Under the top deck of a research aircraft hangs an experiment of 1 kg, on four M3 screws. The part asked for here carries one screw and passes its load to the nearest column. Take the column's axis as datum.

- The deck has a 4 mm foam core between 0.2 mm skins.
- The column, 10 mm outside and 8 mm bore, meets the lower skin from below.
- An M4 rod comes up through the column. Its nut and a 9 mm washer press down on the deck with about 50 N.
- The payload screw enters from below, 17 mm from the column's axis, toward the tower's centre.
- Load on the screw: 2.5 N steady, 22 N downward in a hard landing.
- The skins are too thin to carry the screw alone.
- Quantity: 24 a year.

The screw sits 17 mm off the column, so the part is a disc with an arm. That outline is not round, and I mill it from PA6.

The 10.5 mm disc fills the core over the column and is clamped there by the rod, which passes through a 4.3 mm hole. A lug 7 mm wide and 4 mm thick runs out to the screw. In a hard landing the lug sees 22 N x 11.7 mm = 257 N mm at the disc's edge, or 14 MPa on its section. Fillets of 4 mm ease it into the disc. Bonding to both skins steadies the lug against tipping.

Two pegs stand 3 mm below the lower skin. The 7.7 mm one locates the column's bore. The 7 mm one is the payload's seat, and lengthens the M3 thread to 7.2 mm, more than two diameters.

CAD program (CadQuery, mm):

```python
"""End bush. Fills the top deck's core over a column. Its lug has a tapped boss for the payload, whose weight so goes straight into the column. Drawn upside down: the pegs point up here and down in the deck, and z = 0 is the core's upper face."""

import math
import cadquery as cq

COLUMN = 62
M4_CLEAR = 4.3
LEAD_IN = 0.3
SKIN = 0.2
CORE = 4
BUSH_D, SPIGOT_D, SPIGOT_L = 10.5, 7.7, 3
POST_D = 7
PAYLOAD, PAYLOAD_SCREW, LUG_BLEND = 50, 3, 4  # four tapped bosses on a square of twice that half side
LUG_L = (COLUMN - PAYLOAD) * math.sqrt(2)
END_BUSH_PEGS = [(0, SPIGOT_D), (-LUG_L, POST_D)]

lug = cq.Workplane("XY").center(-LUG_L / 2, 0).slot2D(LUG_L + POST_D, POST_D).extrude(CORE)
bush = (
    cq.Workplane("XY")
    .circle(BUSH_D / 2)
    .extrude(CORE)
    .union(lug)
    .edges("|Z")
    .edges(cq.selectors.BoxSelector((-BUSH_D / 2, -BUSH_D / 2, 0), (0, BUSH_D / 2, CORE)))
    .fillet(LUG_BLEND)
)

for x, d in END_BUSH_PEGS:
    peg = (
        cq.Workplane("XY", origin=(x, 0, CORE))
        .circle(d / 2)
        .extrude(SKIN + SPIGOT_L)
        .faces(">Z")
        .edges()
        .chamfer(LEAD_IN)
    )
    bush = bush.union(peg)

bush = bush.faces("<Z").workplane(origin=(0, 0, 0)).hole(M4_CLEAR)
bush = bush.faces("<Z").workplane(origin=(-LUG_L, 0, 0)).hole(PAYLOAD_SCREW)

result = bush
```
